- One of two folding blades of a drone rotor, 600 mm across, that turns anticlockwise seen from above.
- Pivot: a 6.94 mm steel bush, 30 mm from the rotor's axis. The root lies between two 18 mm washers that stand 8.15 mm apart.
- The motor's bell, 72 mm across, lies 8.3 mm under the lower washer's top face. The blade folds to either side over it, and must stay where a hand leaves it.
- Lift: 21 N a blade in hover at 3,800 rpm, 59 N at 6,200 rpm.
- Blades of a pair must match in weight.
- Rain, −20 to +40 °C.
- 1,800 a year.

A twisted, tapering shape at 1,800 a year calls for a mould, here parted along the blade's twisted mean surface. The material is PA6-GF30.

The blade reaches 270 mm from its pivot. The chord is widest, 53 mm, at 72 mm out, with 18° of pitch, and falls to 15 mm and 7° at the tip. Thickness drops from 5.9 to 1.5 mm, because outer mass loads everything inside it. The blade pulls with about 2.0 kN at 6,200 rpm, or 17 MPa over the neck of about 115 mm². Bending under lift is to be proved in a spin test.

The root is a disc 26 mm across and 8 mm thick. Pitch starts at zero there. Folded, the drooping trailing edge clears the bell by about 1 mm. A groove 1.45 mm deep in its top takes an O-ring of 2 mm cord; squeezed by 20%, it holds the blade where it is put. A groove below cores out the thick root.

The part in CadQuery (millimetres):

```python
"""Anticlockwise propeller blade. The origin is on the pivot's axis, at half the root's thickness; x points to the tip and z up."""

import math
import cadquery as cq

BLADE_EDGE = 0.9
ROOT_D = 26
ROOT_FACE_D = 18
ROOT_T = 8
ROOT_RIM_T = 4.4
BUSH_D = 7
BLADE_RING_GROOVE = 1.45
BLADE_ROWS = ((5, 10, -10, 0, 5.9), (14, 12, -15, 3, 5.9), (26, 13, -23, 12, 5.6), (45, 15, -31, 18, 4.8), (72, 17, -33, 18, 3.9),
              (110, 17, -30, 14.5, 3.4), (160, 15, -23, 11, 2.8), (205, 12, -17, 9, 2.3), (243, 9, -12, 7.5, 1.9), (270, 6, -9, 7, 1.5))


def tan(degrees):
    return math.tan(math.radians(degrees))


def turned(profile):
    """A solid of revolution from (radius, place along the axis) points."""
    return cq.Workplane("XZ").polyline(profile).close().revolve(360, (0, 0, 0), (0, 1, 0))


def camber(row, u):
    """The point of a blade section's mean line at u of the chord from the leading edge."""
    x, lead, trail, pitch, _ = row
    y = lead + (trail - lead) * u
    return cq.Vector(x, y, y * tan(pitch) + 0.12 * min(pitch / 7, 1) * (lead - trail) * u * (1 - u))


def skin(row, up):
    """The upper or lower line of a blade section, from the leading edge."""
    points = []
    for u in (0, 0.03, 0.12, 0.3, 0.5, 0.75, 1):
        half_t = (BLADE_EDGE + (row[4] - BLADE_EDGE) * 2.6 * math.sqrt(u) * (1 - u)) / 2
        points.append(camber(row, u) + cq.Vector(0, 0, up * half_t))
    return cq.Edge.makeSpline(points, parameters=[0, 0.07, 0.17, 0.33, 0.52, 0.76, 1])


def airfoil(row):
    upper, lower = skin(row, 1), skin(row, -1)
    return cq.Wire.assembleEdges([
        upper,
        cq.Edge.makeLine(upper.endPoint(), lower.endPoint()),
        lower,
        cq.Edge.makeLine(lower.startPoint(), upper.startPoint()),
    ])


def blade_root():
    half = [(ROOT_D / 2 - 0.2, ROOT_RIM_T / 2), (ROOT_FACE_D / 2, ROOT_T / 2), (0, ROOT_T / 2)]  # its faces slope down into the aerofoil
    root = turned([*[(r, -z) for r, z in reversed(half)], (ROOT_D / 2, 0), *half])
    gate_pad = cq.Workplane("XY").box(ROOT_D / 2, 2, 2.4).translate((-ROOT_D / 4, 0, 0))
    bore = cq.Workplane("XY").circle(BUSH_D / 2 + 0.05).extrude(ROOT_T, both=True)
    return root.union(gate_pad).cut(bore)


def root_groove(up):
    """The upper groove takes the O-ring, the lower one cores out the root"""
    floor, inner, outer = (ROOT_T / 2 - BLADE_RING_GROOVE, 5.4, 7.9) if up > 0 else (1.4, 5.5, 7.5)
    return turned([(r, up * z) for r, z in ((inner, floor), (outer, floor), (outer + 0.1, ROOT_T / 2 + 0.5), (inner - 0.1, ROOT_T / 2 + 0.5))])


def blade():
    """Weighed, and paired within 0.1 g."""
    aerofoil = cq.Workplane(obj=cq.Solid.makeLoft([airfoil(row) for row in BLADE_ROWS]))
    return aerofoil.union(blade_root()).cut(root_groove(1)).cut(root_groove(-1))


result = blade()
```
